Where a fibre cable leaves a rigid shell it would kink at the edge. This part spreads the bend.

1. Cable: 4.5 mm diameter, on the shell's axis, never to be bent tighter than 45 mm radius.
2. Shell end: a flat shoulder 10 mm across, then a spigot 7 mm in diameter and 7 mm long. Halfway along, the spigot steps up to 7.5 mm and tapers back to 7 mm at its end.
3. The part must hold on the spigot by itself and be pushed on by hand along the cable.
4. It may reach at most 30 mm from the shoulder.
5. Indoor use, 0 to 60 °C.
6. Yearly need: 20,000.

The part has to stretch over a barb and then flex with the cable, so it is moulded in TPE over one stepped core and stripped off.

Its bore is 6.4 mm on the 7 mm spigot, a stretch of 9%, with an inner step that drops behind the barb. Beyond the spigot the bore closes to 4.6 mm at the tip, which leaves 0.05 mm a side round the cable.

The outside is 9.6 mm at the shoulder, inside its flat, and tapers to 5.9 mm over a total length of 21 mm, so stiffness falls toward the free cable. Three grooves, 1 mm wide and up to 0.35 mm deep, make the tapered part more flexible and open to the mould halves. The thinnest wall is 0.65 mm, at the tip. The bend radius it gives under side pull is to be tested.

CAD program (FreeCAD, mm):

```python
"""Transition boot. The shell's shoulder is at y = 67, and the cable leaves toward +y."""

import FreeCAD as App
import Part
from FreeCAD import Vector
from math import radians, tan

DRAFT = 0.5
PLAY = 0.05
SLOPE = tan(radians(DRAFT))
BOOT_BARB = 0.25
TRUNK_D = 4.5
GROOVE_W = 1
BARREL_END = 67
SPLIT_BOOT_D = (9.6, 5.9)
SPLIT_TAPER_Y = 70
SPLIT_END = 88
SPLIT_GROOVES, SPLIT_GROOVE_DEPTH = (77, 80, 83), 0.35
SPLIT_BOOT_BORE = 6.4
SPIGOT_END = 74


def turned(*profile):
    """Revolves an outline of (radius, y) about the axis."""
    points = [Vector(r, y, 0) for r, y in profile]
    face = Part.Face(Part.makePolygon(points + points[:1]))
    return face.revolve(Vector(0, 0, 0), Vector(0, 1, 0), 360)


def barbed(d, start, end):
    """Outline of a boot's round seat with its barb."""
    middle = (start + end) / 2
    return [(d / 2, start), (d / 2, middle), (d / 2 + BOOT_BARB, middle), (d / 2, end)]


def split_boot_room():
    r = TRUNK_D / 2 + PLAY
    return turned(
        (0, BARREL_END),
        *barbed(SPLIT_BOOT_BORE, BARREL_END, SPIGOT_END),
        (r + SLOPE * (SPLIT_END - SPIGOT_END), SPIGOT_END),
        (r, SPLIT_END),
        (0, SPLIT_END),
    )


wide, narrow = (d / 2 for d in SPLIT_BOOT_D)
boot = turned((0, BARREL_END), (wide, BARREL_END), (wide, SPLIT_TAPER_Y), (narrow, SPLIT_END), (0, SPLIT_END))
for y in SPLIT_GROOVES:
    root = wide + (narrow - wide) * (y - SPLIT_TAPER_Y) / (SPLIT_END - SPLIT_TAPER_Y) - SPLIT_GROOVE_DEPTH
    boot = boot.cut(turned((root, y), (wide, y), (wide, y + GROOVE_W), (root, y + GROOVE_W)))

result = boot.cut(split_boot_room())
Part.show(result)
```
